In a spring-driven switch, a rocking fork swings an actuating plate by means of one pin. The pin also meets the ends of a slot in a fixed frame, which stops the plate.

- The pin is fixed for good in the actuating plate, which is 2.28 mm thick.
- Measured from the plate's front face, the frame lies from 4.1 to 6.4 mm and the fork from 8.1 to 10.4 mm. Both have slots that will be cut to suit the pin, up to 9 mm wide.
- The fork pushes with up to 200 N, square to the pin.
- On opening, the spring throws the plate, the fork and the switch blades with up to 2.3 J. The pin stops the plate and the fork at the end of the frame's slot.
- A flat spring rod moves across the pin's rear end, 1.7 mm behind the plate.
- It has to last 10,000 operations, with greased slots.
- 2,000 a year.

The pin stands out from its plate like a short cantilever. The fork's middle is 9.2 mm away, so the moment is 200 × 9.2 = 1,840 N mm. A runner of 7 mm diameter takes it at 1,840 / 33.7 = 55 MPa and gives the slots a broad track.

Behind the runner is a 5 mm shank. Even alone it would carry the moment, at 1,840 / 12.3 = 150 MPa. The step between them seats on the plate and keeps the pin square while the shank's end is upset. The upset head is only 1 mm high, which leaves 0.7 mm to the spring rod. A screw head or a nut would not fit there.

These sums cover the fork's push only. The blow at the end of the frame's slot can be far harder, since steel on steel stops the plate within a fraction of a millimetre. Whether the upset shank stays tight under it is still open: sample pins in their plates and frames must go through 10,000 operations with the real spring before the heading tools are ordered.

The runner is 12 mm long. It passes right through the fork with its full diameter, and its chamfered end helps the fork on.

Cold heading makes the stepped shape without cutting. C10C stays soft enough for the shank to be upset at assembly. Zinc protects it.

The part in build123d (millimetres):

```python
"""Drive pin."""

from build123d import *

PLATE = 2.28
SHANK, UPSET_D, UPSET_H = 5, 7.5, 1
RUNNER_D = 7
DRIVE_PIN = 12


def turned(*profile):
    """A solid of revolution about z from (diameter, z) pairs."""
    with BuildPart() as part:
        with BuildSketch(Plane.XZ):
            Polygon(*[(d / 2, z) for d, z in profile], align=None)
        revolve(axis=Axis.Z)
    return part.part


def rivet_end(upset):
    """Profile of a shank through PLATE below z = 0: upset, or still straight with the same volume."""
    if upset:
        return [(0, -PLATE - UPSET_H), (UPSET_D, -PLATE - UPSET_H), (UPSET_D, -PLATE), (SHANK, -PLATE), (SHANK, 0)]
    end = -PLATE - UPSET_H * (UPSET_D / SHANK) ** 2
    return [(0, end), (SHANK, end), (SHANK, 0)]


def drive_pin_profile(upset=True, length=DRIVE_PIN):
    return [*rivet_end(upset), (RUNNER_D, 0), (RUNNER_D, length - 0.6), (RUNNER_D - 1.2, length), (0, length)]


upset = True

result = turned(*drive_pin_profile(upset))
```
